The end of a hollow steel fork needs a top that closes it and leads it into a pallet. Datum: the joint with the fork's own top, which is 6 thick and rounds by 16 into flanks at ±85, and the centreline.
- Below lies a bent strip, 6 thick, standing on edge with its upper edge 6 below the fork top. Its outer faces are at ±85 up to 45, then taper to ±38 at 150, where it crosses the front.
- The fork may end at 160 at most.
- Load: 3 kN spread over the part, when a pallet sits crooked.
- Pallet boards slide over it: no steps or sharp corners in their way.
- It is never taken off; 800 a year.

The space above the strip is 6 mm, so a flat 6 mm plate continues the flat of the fork's top without a step. It is laser-cut from S355, like the steel it joins.

At both ends of the joint the weld has a step to fill: the fork's top rounds off from ±69, but the plate stays flat to ±80, and its rounded edge alone would stand up to 5.3 mm above the fork. The strip's upper edge would stand out there too, 10 mm above the fork at ±85. The joint's weld covers both and is ground to a slope that runs out over 20 mm of the fork.

It covers half the strip's thickness. Its edge lies 3 mm inside the outer face, and this leaves a corner that the weld fills, so no bead stands out where pallets rub.

At the front the plate runs on to 160, 10 past the strip, with its edges continuing the taper. The leading edge is then about 60 wide, with corners rounded by 20, and finds its way in when the truck arrives slightly off line. A square upper edge would scrape the boards, so along the front and both sides it is ground to a radius of 2 after welding.

As a strip across the widest 158 mm, 3 kN makes 59 Nm on 960 mm³, or 62 MPa. No rib is needed.

CAD program (CadQuery, mm):

```python
"""Fork tip. The joint with the fork's top is at y = 1515, the upper face at z = 0; y runs toward the tip."""

import math
import cadquery as cq

FORK_W = 170
FORK_L = 1150
FORK_T = 6
FORK_R = 10
HEEL_Y = 525
FORK_TIP = HEEL_Y + FORK_L
FORK_NOSE = 160
NOSE_TAPER = 115
NOSE_HALF = 38
EDGE_R = 2  # on the upper edge, where boards slide over it

TIP_Y = FORK_TIP - 10

# The tip's sides run FORK_T / 2 inside the nose's outline
lean = math.atan2(FORK_W / 2 - NOSE_HALF, TIP_Y - (FORK_TIP - NOSE_TAPER))
side_x = FORK_W / 2 - FORK_T / 2
shoulder_y = FORK_TIP - NOSE_TAPER - FORK_T / 2 * math.tan(lean / 2)
front_x = side_x - (FORK_TIP - shoulder_y) * math.tan(lean)

result = (
    cq.Workplane("XY")
    .polyline([
        (side_x, FORK_TIP - FORK_NOSE),
        (side_x, shoulder_y),
        (front_x, FORK_TIP),
        (-front_x, FORK_TIP),
        (-side_x, shoulder_y),
        (-side_x, FORK_TIP - FORK_NOSE),
    ])
    .close()
    .extrude(-FORK_T)
    .edges("|Z exc (<Y or >Y)").fillet(FORK_R + FORK_T / 2)
    .edges("|Z and >Y").fillet(20)
    .faces(">Z").edges("not <Y").fillet(EDGE_R)  # all but the joint, whose weld also fills the steps at its ends
)
```
